Body of a servo actuator, IP65, up to 100 °C. 300 a year, no money for dies. Millimetres from its front face, angles from the top.

- Front lid: spigot 96 × 11.5; twelve M4 on 104, dowel 3 at 15°.
- Stator 90, bonded in from the front, at 24 to 48; windings 85 across reach 54. Torque 1.9 N m.
- Bearing plate 94 × 6.5, from the rear, seated at 75: M3 on 88 at 0, 75, 150, 220, 285°; dowel 3 at 180°. A 70 brake hangs in front.
- Rear lid: spigot 95, rim 107.7, seated at 94.5, flush at 100.5; six M3 on 102.
- Sockets seated at radius 54: 45°, station 57, flange 28, M3 on a 21.5 square; −45°, station 63, flange 32, M3 on 25. Tails 15.8 across pass inward, plugs first.
- Leads pass the brake at 45, 95, −45, −105°, radius 37 to 46.

Outside limit 125.

With no die money, the housing is turned from 6061-T6 tube, which is light and carries the stator's heat outward, then anodised.

The outside is 112 mm. That leaves 8 mm of wall round the front spigot, with the M4 threads in its middle. The stator enters a 90.1 mm bore, with room for adhesive, and stops on a shoulder at 48. Behind the windings the bore narrows to 82 mm, which clears the brake and leaves a 6 mm ledge for the bearing plate and its threads.

A 108 mm recess, 6 mm deep, takes the rear lid flush; its wall is 2 mm.

Four channels, 5.5 mm deep and 20 mm long, are milled forward from the plate's ledge, so finished leads can be laid in beside the brake. Each socket gets a milled flat and a 16 mm hole, with a recess 20 mm across and 1.15 mm deep for an O-ring.

CAD program (build123d, mm):

```python
"""Housing. Its front face is z = 0, z runs to the rear, and the top is +x.

Names that end in _AT, and each socket's "at", count from the actuator's output face, 37.5 in front of that face.
"""

import math
from build123d import *

BOND = 0.1  # room for adhesive, on the diameter
EDGE = 0.3  # broken edge
LEAD = 0.5  # lead-in of a fit
SEAL_LEAD = 0.8  # lead-in that an O-ring passes
GLAND_DEPTH = 1.15
GLAND_W = 2
PITCH = {3: 0.5, 4: 0.7}
TAP_RUN_OUT = 3  # pitches drilled beyond a blind thread
DRILL_POINT = 118
DOWEL_D = 3
DOWEL_HOLE_DEPTH = 6.5
RING_AT = 6.5
RING_W = 13.5
SPLINE_BAND_L = 13.5
HOUSING_D, LENGTH = 112, 138
SHOULDER_T = 4
SHOULDER_PCD = 104
SHOULDER_SCREWS = 12
SHOULDER_THREAD, SHOULDER_DOWEL_ANGLE = 9.2, 15
SHIELD_PILOT_D = 96
SHIELD_WEB_L = 15.5
WINDING_BORE, WAIST_D, REAR_BORE = 87, 82, 95  # inside the housing
STATOR_D = 90
STACK_L = 24
STATOR_AT = 61.5
END_TURN_L = 6
PLATE_AT = 112.5
PLATE_D = 94
PLATE_T = 6.5
PLATE_PCD = 88
PLATE_ANGLES = [0, 75, 150, 220, 285]
PLATE_THREAD = 6.5
PLATE_DOWEL_ANGLE = 180
CHANNEL_W, CHANNEL_R, CHANNEL_SWEEP, CHANNEL_L = 10, 41.5, 10, 20
SENSOR_ANGLE = 95
MOTOR_LEAD_ANGLE = -105
COVER_AT = 127
COVER_SKIRT_L = 5
COVER_RIM_D = 108
COVER_PCD = 102
COVER_SCREWS = 6
COVER_THREAD = 6
SIGNAL = dict(angle=45, at=94.5, seat=54, flange=28, thick=4, screws=21.5, screw_l=10, thread=6.8)
POWER = dict(angle=-45, at=100.5, seat=54, flange=32, thick=4, screws=25, screw_l=8, thread=5)
SOCKET_CORNER, SEAT_MARGIN = 3, 0.5
SOCKET_HOLE = 16
SPLINE_AT = RING_AT + RING_W
SHIELD_AT = SPLINE_AT + SPLINE_BAND_L
HOUSING_AT = SHIELD_AT + SHOULDER_T
COVER_SEAT_AT = COVER_AT + COVER_SKIRT_L
HOUSING_L = LENGTH - HOUSING_AT
MOUTH_Z, STACK_END_Z = SHIELD_WEB_L - SHOULDER_T + 1, STATOR_AT + STACK_L - HOUSING_AT
WAIST_Z, PLATE_Z, COVER_Z = STACK_END_Z + END_TURN_L + 1.5, PLATE_AT - HOUSING_AT, COVER_SEAT_AT - HOUSING_AT
HOUSING_OUTSIDE = [(HOUSING_D, 0, EDGE), (HOUSING_D, HOUSING_L, SEAL_LEAD)]
HOUSING_INSIDE = [(SHIELD_PILOT_D, 0, SEAL_LEAD), (SHIELD_PILOT_D, MOUTH_Z), (STATOR_D + BOND, MOUTH_Z, SEAL_LEAD), (STATOR_D + BOND, STACK_END_Z), (WINDING_BORE, STACK_END_Z, EDGE),
                  (WINDING_BORE, WAIST_Z), (WAIST_D, WAIST_Z, LEAD), (WAIST_D, PLATE_Z, EDGE), (PLATE_D, PLATE_Z), (PLATE_D, PLATE_Z + PLATE_T - 1),
                  (REAR_BORE, PLATE_Z + PLATE_T), (REAR_BORE, COVER_Z, SEAL_LEAD), (COVER_RIM_D, COVER_Z), (COVER_RIM_D, HOUSING_L, EDGE)]


def polar(r, angle):
    return r * math.cos(math.radians(angle)), r * math.sin(math.radians(angle))


def evenly(count, first=0):
    return [first + 360 * k / count for k in range(count)]


def on_circle(pcd, angles, z=0, front=False):
    """Places on a bolt circle, looking out of a rear face or a front face."""
    return [Location((*polar(pcd / 2, a), z), (180 * front, 0, 0)) for a in angles]


def half_section(outside, inside):
    """The sketch that a turned piece is revolved from."""
    points = outside + inside[::-1]
    with BuildSketch(Plane.XZ) as sketch:
        with BuildLine():
            Polyline([(d / 2, z) for d, z, *_ in points], close=True)
        make_face()
        for d, z, size in (p for p in points if len(p) == 3):
            corner = sketch.vertices().sort_by_distance((d / 2, z, 0))[0]
            chamfer(corner, size) if size > 0 else fillet(corner, -size)
    return sketch.sketch


def drilled_depth(m, thread):
    return thread + TAP_RUN_OUT * PITCH[m]


def drill_hole(d, depth):
    """A blind hole with the drill's point, down from z = 0."""
    with BuildPart() as hole:
        with BuildSketch(Plane.XZ):
            Polygon((0, 0), (0, -depth - d / 2 / math.tan(math.radians(DRILL_POINT / 2))), (d / 2, -depth), (d / 2, 0), align=None)
        revolve(axis=Axis.Z)
    return hole.part


def tapped_hole(m, thread):
    return drill_hole(m - PITCH[m], drilled_depth(m, thread)) + Solid.make_cylinder(m / 2, thread, Plane.XY.offset(-thread))


def seat_plane(socket):
    """A socket's seat in the housing's frame: z points outward, x to the rear."""
    out = Vector(*polar(1, socket["angle"]))
    return Plane(out * socket["seat"] + Vector(0, 0, socket["at"] - HOUSING_AT), x_dir=(0, 0, 1), z_dir=out)


CHANNEL_ANGLES = [SIGNAL["angle"], SENSOR_ANGLE, POWER["angle"], MOTOR_LEAD_ANGLE]

with BuildPart() as housing:
    revolve(half_section(HOUSING_OUTSIDE, HOUSING_INSIDE), axis=Axis.Z)
    with BuildSketch(Plane.XY.offset(PLATE_Z)):
        with Locations([Location((0, 0), a) for a in CHANNEL_ANGLES]):
            SlotArc(Edge.make_circle(CHANNEL_R, start_angle=-CHANNEL_SWEEP / 2, end_angle=CHANNEL_SWEEP / 2), CHANNEL_W)
    extrude(amount=-CHANNEL_L, mode=Mode.SUBTRACT)
    for pcd, angles, m, thread, dowel, z in ((SHOULDER_PCD, evenly(SHOULDER_SCREWS), 4, SHOULDER_THREAD, [SHOULDER_DOWEL_ANGLE], 0),
                                             (PLATE_PCD, PLATE_ANGLES, 3, PLATE_THREAD, [PLATE_DOWEL_ANGLE], PLATE_Z),
                                             (COVER_PCD, evenly(COVER_SCREWS), 3, COVER_THREAD, [], COVER_Z)):
        with Locations(on_circle(pcd, angles, z, front=z == 0)):
            add(tapped_hole(m, thread), mode=Mode.SUBTRACT)
        for place in on_circle(pcd, dowel, z, front=z == 0):
            add(place * drill_hole(DOWEL_D, DOWEL_HOLE_DEPTH), mode=Mode.SUBTRACT)
    for socket in (SIGNAL, POWER):
        side = socket["flange"] + 2 * SEAT_MARGIN
        with BuildSketch(seat_plane(socket)):
            RectangleRounded(side, side, SOCKET_CORNER + SEAT_MARGIN)
        extrude(amount=HOUSING_D / 2 - socket["seat"] + 1, mode=Mode.SUBTRACT)
        with Locations(seat_plane(socket)):
            CounterBoreHole(SOCKET_HOLE / 2, SOCKET_HOLE / 2 + GLAND_W, GLAND_DEPTH, depth=socket["seat"] - WAIST_D / 2 + 2)
            with GridLocations(socket["screws"], socket["screws"], 2, 2):
                add(tapped_hole(3, socket["thread"]), mode=Mode.SUBTRACT)

result = housing.part
```
